This core joins the magnets of a six-pole servo motor to its shaft and closes their magnetic circuit, with about 1.0 mWb a pole. Its shaft seat measures 20.04 mm; outside it carries four magnet rings of 32.2 mm bore, on a soft adhesive 0.1 mm thick, over a length of 80 mm, and end rings shut it in on both sides. It must pass 7.8 N m peak either way at 4,000 rpm without ever creeping, from cold up to the 150 C at which the adhesive cures, and with little inertia; 1,500 a year.

A plain sleeve, 32 mm outside, 20 mm in the bore and 80 mm long, does all of it. The outside follows from the magnets' bore less the adhesive.

Torque goes through a shrink fit, which has no play and no keyway to upset the balance. With 0.04 mm of interference the pressure is 210,000 x 0.04/20 x (1 - 20²/32²)/2 = 128 MPa. At a friction of 0.1 that holds over 600 N m. Shaft and core are both steel, so heat doesn't loosen it.

The same fit stretches the bore with about 290 MPa; with the pressure added that makes 420 MPa, more than untreated carbon steel bears. So the sleeve is tempered 42CrMo4. It is also magnetic: half a pole's flux through the 6 mm wall makes 1.0 T. The field stands still in the rotor, so solid steel needs no sheets.

It is turned from bar, with bore and outside cut in one chucking so that the adhesive is equally thick all round. The magnets themselves are centred on the end rings, by a split sleeve, while it cures. The edges are broken by 0.3 mm.

CAD program (CadQuery, mm):

```python
"""Rotor core."""

import cadquery as cq

EDGE = 0.3
LAMINATION_T, LAMINATIONS = 0.5, 160
STACK_L = LAMINATION_T * LAMINATIONS
CORE_D = 32
CORE_BORE = 20

result = (
    cq.Workplane("XY")
    .circle(CORE_D / 2)
    .circle(CORE_BORE / 2)
    .extrude(STACK_L)
    .edges("%CIRCLE")
    .chamfer(EDGE)
)
```
